Needed: the soft seal for a swinging vane that is driven by air from either side.
- Chamber: 48 mm radius, end walls at z = 0 and 39.5. At z = 19.5 the round wall has a vee recess, 0.6 mm deep and 2.5 mm to each side.
- Vane: a 14 mm blade reaching 46.2 mm radius, on a sleeve of 20.5 mm radius. Blade and sleeve stand 1.8 mm off the end walls outside 18.9 mm radius.
- Holding features: a 5 mm hole along z at 44.7 mm radius, open to the tip; end grooves 4 mm wide and 2 mm deep along the blade; and a 2 mm deep step round each end of the sleeve, outside 18.9 mm radius. A 3 mm hole in one flank reaches the 5 mm hole.
- Divider: a fixed block that parts the chamber, opposite the blade at mid-swing. Its own seal has like lips, which run on the vane's sleeve and meet the lips round the sleeve's ends.
- Air must not pass the blade, nor escape inward round the sleeve's ends.
- 8 bar, 340°/s, greased; low drag.
- 600 a year.

Two leaks must be closed: past the blade, and inward round the sleeve to the shaft. One moulding in 90 Shore A TPU does both, so there is no joint between separate seals where they meet.

Along the blade's tip and ends run two thin lips in a vee, one for each direction of pressure. Round each end of the sleeve runs a single lip that flares outward, so chamber air from either side presses it on the end wall. All lips stand 0.35 mm past the wall when free. They touch lightly without air, which keeps drag low, and seal harder as pressure rises.

The seal is injection moulded onto the finished vane and locks into its hole and grooves. The melt enters through the flank, away from every lip. The sprue is drilled off, and the stub ends 1 mm below the surface. A 0.6 mm peak in the tip lips fills the recess in the chamber wall.

CAD program (CadQuery, mm):

```python
"""Vane seal."""

import math
import cadquery as cq

REAR_L = 26
EDGE = 0.3  # broken edges
POINT = 140  # drills
CHAMBER_R, SLEEVE_R, CHAMBER_L, REAR_WALL = 48, 20.5, 39.5, 4
JOINT_L = 2.5
JOINT_Z = REAR_L - JOINT_L - REAR_WALL
RAMP, RAMP_L = 0.6, 2.5  # the vee recess in the chamber's round wall: its depth, and its reach to each side
LIP_ROOM = 1.8  # from the chamber's walls: the metal of the vane
BLADE_W, BLADE_FILLET = 14, 5
VANE_R = CHAMBER_R - LIP_ROOM
BLADE_L = CHAMBER_L - 2 * LIP_ROOM
LIP_BEND = 0.35
LIP_VEE, LIP_EDGE, LIP_TIP, LIP_ROOT = (0, 1.5), (2.5, -LIP_BEND), (2.85, 0.05), (1.1, LIP_ROOM)
STRIP_W, STRIP_DEEP, BEAD_D, BEAD_IN = 4, 2, 5, 1.5  # their foot, in grooves and keyholes
RING_FOOT, REBATE_W = 1.6, 3.2  # one such lip runs round each end of the sleeve
FEED_D, FEED_L, FEED_IN, SPRUE_D = 3, 6, 3.2, 1.5  # the melt enters by a hole in the flank, away from the lips

LAND_R, FOOT_Z = SLEEVE_R - RING_FOOT, LIP_ROOM + STRIP_DEEP
FEED_Y = FEED_IN - VANE_R
ENDS = (LIP_ROOM, CHAMBER_L - FOOT_Z)


def flank_hole(d, x, depth):
    """A drilled hole into the blade's flank, from x inwards, with the drill's point."""
    floor = x - depth
    tip = floor - d / 2 / math.tan(math.radians(POINT / 2))
    return (
        cq.Workplane("XY", origin=(0, FEED_Y, CHAMBER_L / 2))
        .polyline([(x + 1, 0), (x + 1, d / 2), (floor, d / 2), (tip, 0)])
        .close()
        .revolve(360, (0, 0), (1, 0))
    )


def beyond(start, end, share=0.05):
    """A point a little past the end of a line."""
    return tuple(b + (b - a) * share for a, b in zip(start, end))


def lip_path(corner):
    """The closed line that one corner of the lips follows round the vane."""
    x, d = corner
    outer = math.sqrt(CHAMBER_R ** 2 - LIP_EDGE[0] ** 2)
    near = [(0, CHAMBER_L - d), (0, d)]
    far = [(outer - d, d), (outer - d, JOINT_Z - RAMP_L), (outer - d + RAMP, JOINT_Z), (outer - d, JOINT_Z + RAMP_L), (outer - d, CHAMBER_L - d)]  # a peak fills the vee recess in the chamber's wall
    return cq.Wire.makePolygon([cq.Vector(x, -y, z) for y, z in near + far], close=True)


def twin_lips():
    """Both lips, on a web that the metal displaces."""
    lip = cq.Solid.makeLoft([lip_path(corner) for corner in (LIP_VEE, LIP_EDGE, beyond(LIP_EDGE, LIP_TIP))], True)
    back = cq.Solid.makeLoft([lip_path(corner) for corner in (beyond(LIP_TIP, LIP_ROOT, 0.2), beyond(LIP_ROOT, LIP_TIP))], True)
    return cq.Workplane(obj=lip).cut(cq.Workplane(obj=back)).mirror("YZ", union=True)


def vane_grooves():
    strip_l = VANE_R - BEAD_IN
    return (
        cq.Workplane("XY")
        .circle(LAND_R + REBATE_W)
        .extrude(STRIP_DEEP)
        .union(cq.Workplane("XY").moveTo(0, -strip_l / 2).rect(STRIP_W, strip_l).extrude(STRIP_DEEP))
        .cut(cq.Workplane("XY").circle(LAND_R).extrude(STRIP_DEEP))
    )


def vane_blank():
    start = (0, 0, LIP_ROOM)
    return (
        cq.Workplane("XY", origin=start)
        .moveTo(0, -VANE_R)
        .rect(BLADE_W, 2 * VANE_R)
        .extrude(BLADE_L)
        .intersect(cq.Workplane("XY", origin=start).circle(VANE_R).extrude(BLADE_L))
        .union(cq.Workplane("XY", origin=start).circle(SLEEVE_R).extrude(BLADE_L))
        .edges("|Z")
        .edges(cq.selectors.BoxSelector((-BLADE_W / 2 - 1, -SLEEVE_R, 0), (BLADE_W / 2 + 1, -SLEEVE_R + 2, CHAMBER_L)))
        .fillet(BLADE_FILLET)
    )


def make_vane():
    vane = vane_blank().cut(cq.Workplane("XY").moveTo(0, BEAD_IN - VANE_R).circle(BEAD_D / 2).extrude(CHAMBER_L))
    for z in ENDS:
        vane = vane.cut(vane_grooves().translate((0, 0, z)))
    return vane.cut(flank_hole(FEED_D, BLADE_W, BLADE_W))


RING_EDGE, RING_TIP = ((SLEEVE_R + x - LIP_ROOT[0], d) for x, d in (LIP_EDGE, LIP_TIP))

outside = [(SLEEVE_R, LIP_ROOM), RING_TIP, beyond(RING_TIP, RING_EDGE)]
inside = [(LAND_R, LIP_ROOM), beyond((LAND_R, LIP_ROOM), RING_EDGE)]


def spool(side):
    """A turned piece, alike at both ends of the chamber."""
    section = [(0, side[-1][1]), *side[::-1], *[(r, CHAMBER_L - z) for r, z in side], (0, CHAMBER_L - side[-1][1])]
    return cq.Workplane("XZ").polyline(section).close().revolve(360, (0, 0), (0, 1))


result = (
    twin_lips()
    .union(spool(outside))  # the ring lips flare outward
    .union(vane_blank())
    .cut(cq.Workplane("YZ", origin=(FEED_L, FEED_Y, CHAMBER_L / 2)).circle(FEED_D / 2).extrude(BLADE_W))
    .cut(spool(inside))
    .cut(make_vane())
    .cut(flank_hole(SPRUE_D + 0.2, FEED_L, EDGE))  # the sprue is drilled off
)
```
